Our stackable plug needs four contacts, side by side at 2.2 mm. Each one joins a core of the lead to the socket below and offers the same connection to another plug on top.

Datum is the face where plug and socket meet, at the plug's centre, with x toward the lead. The socket's blade is 1.2 mm wide and 1.95 mm high, and is touched on its face at x 0.3, from the side away from the lead. It sits in a groove 1.14 mm wide. The plug above must find the same blade 6.2 mm higher.

The core runs along x: stranded, 0.14 mm², 1.3 mm over its insulation. It is pressed upward near x 2.9 until its middle is at 4.15 mm. Nobody strips or solders it. The plug's room has its ceiling at 5.1 mm and a slot through the roof, 1.14 mm wide and running from x 0.3 to 1.75, which must grip the contact.

Expect up to 0.4 A, 0.85 A for a moment when the motor stalls, and many pluggings. We need 120,000 a year.

Three jobs in one strip save every joint between them. The strip is phosphor bronze, 0.2 mm thick and 1.2 mm wide, which both springs and conducts. It is blanked, formed on a multi-slide and nickel-plated.

It starts with a fork that opens downward. The slot is 0.3 mm wide and 1.7 mm deep, measured in the flat strip, with a flared mouth. As the core is pressed up, the edges cut its insulation and squeeze the strands, so nothing is stripped. The core's top comes to 4.8 mm, so the slot runs on into the bend and ends at 4.84 mm. A slot only 1.1 mm deep, all in the straight part, ends at 4.4 mm: 0.4 mm of insulation jams above the strands and keeps them from going home.

From there the strip runs under the ceiling and rises through the roof as a hairpin, whose face repeats the socket's blade for the next plug. The return leg comes down as a finger, narrowed to 0.9 mm so that it enters the 1.14 mm groove freely. A slight knee near its end stands toward the blade and is pushed back about 0.3 mm. That should press with about 0.8 N, still to be tested. The tip turns away, to ride over the blade's top.

The model, in build123d:

```python
"""Plug contact. One strip: a fork that cuts through a core's insulation, a hairpin in the roof for a plug stacked on top, and a finger that presses the socket's blade by 0.3 with 0.8 N.

The origin is at the fork's lower end, on the core's middle plane: x 3.0 and 3.3 above the face where plug and socket meet. Here X runs up and Z away from the lead."""

import math
from build123d import *

PITCH = 8.0
SIDES = (1, -1)
POLE_TOP = 1.95
POLE_T, POLE_W, POLE_R, POLE_FLAT = 0.2, 1.2, 0.4, 0.25
POLE_BEND = POLE_R + POLE_T
PLUG_H = 6.2
PLUG_CEILING = 5.1
FORK_Z = 3.3
FORK_SLOT = 0.3
FORK_DEPTH = 1.7  # in the flat strip: the slot runs on into the bend, clear of the core's top
FORK_MOUTH = 0.3
FINGER_W, FINGER_FROM, FINGER_KNEE, FINGER_TAIL = 0.9, 2.4, 1.4, 0.45
CONTACT_LEGS = (PLUG_CEILING - POLE_BEND - FORK_Z, POLE_FLAT, PLUG_H + POLE_TOP - POLE_BEND - PLUG_CEILING - POLE_R, POLE_FLAT,
                PLUG_H + POLE_TOP - POLE_BEND - FINGER_KNEE, POLE_FLAT, FINGER_TAIL)
CONTACT_ANGLES = (90, -90, 90, 90, 15, -60)


def polar(radius, angle):
    return radius * math.cos(math.radians(angle)), radius * math.sin(math.radians(angle))


def strip_sketch(thickness, radius, legs, angles):
    """Section of a bent strip: its underside starts at the origin along +X, and a positive angle folds up."""
    with BuildSketch() as strip:
        with BuildLine():
            start, way = Vector(0, 0), 0
            Line(start, (0, thickness))
            for leg, angle in zip(legs, (*angles, 0)):
                up = Vector(polar(1, way + 90))
                end = start + Vector(polar(leg, way))
                Line(start, end)
                Line(start + up * thickness, end + up * thickness)
                if angle:
                    centre = end + up * (thickness + radius if angle > 0 else -radius)
                    for point in (end, end + up * thickness):
                        ThreePointArc(*(centre + (point - centre).rotate(Axis.Z, angle * share) for share in (0, 0.5, 1)))
                    start, way = centre + (end - centre).rotate(Axis.Z, angle), way + angle
            Line(end, end + up * thickness)
        make_face()
    return strip.sketch


# The fork's mouth from the front, and its slot from the side, which ends square to the strip part of the way round the bend
MOUTH = [(0, -FORK_SLOT / 2 - FORK_MOUTH), (FORK_MOUTH, -FORK_SLOT / 2), (FORK_MOUTH, FORK_SLOT / 2), (0, FORK_SLOT / 2 + FORK_MOUTH)]
turn = math.degrees((FORK_DEPTH - CONTACT_LEGS[0]) / (POLE_R + POLE_T / 2))
reach, drop = polar(2 * POLE_BEND, turn - 90)
SLOT = [(-POLE_T, -POLE_T), (CONTACT_LEGS[0] + reach, POLE_BEND + drop), (CONTACT_LEGS[0], POLE_BEND), (-POLE_T, POLE_BEND)]

section = strip_sketch(POLE_T, POLE_R, CONTACT_LEGS, CONTACT_ANGLES)
with BuildPart() as contact:
    extrude(Plane.XZ * section, POLE_W / 2, both=True)
    with BuildSketch(Plane.XZ):
        Polygon(*SLOT, align=None)
    extrude(amount=FORK_SLOT / 2, both=True, mode=Mode.SUBTRACT)
    with BuildSketch():
        Polygon(*MOUTH, align=None)
    extrude(amount=POLE_T, mode=Mode.SUBTRACT)
    with Locations(*((FINGER_FROM - FORK_Z, way * (FINGER_W + POLE_W) / 2, 0) for way in SIDES)):
        Box(PITCH, POLE_W, PITCH, align=(Align.MAX, Align.CENTER, Align.MIN), mode=Mode.SUBTRACT)

result = contact.part
```
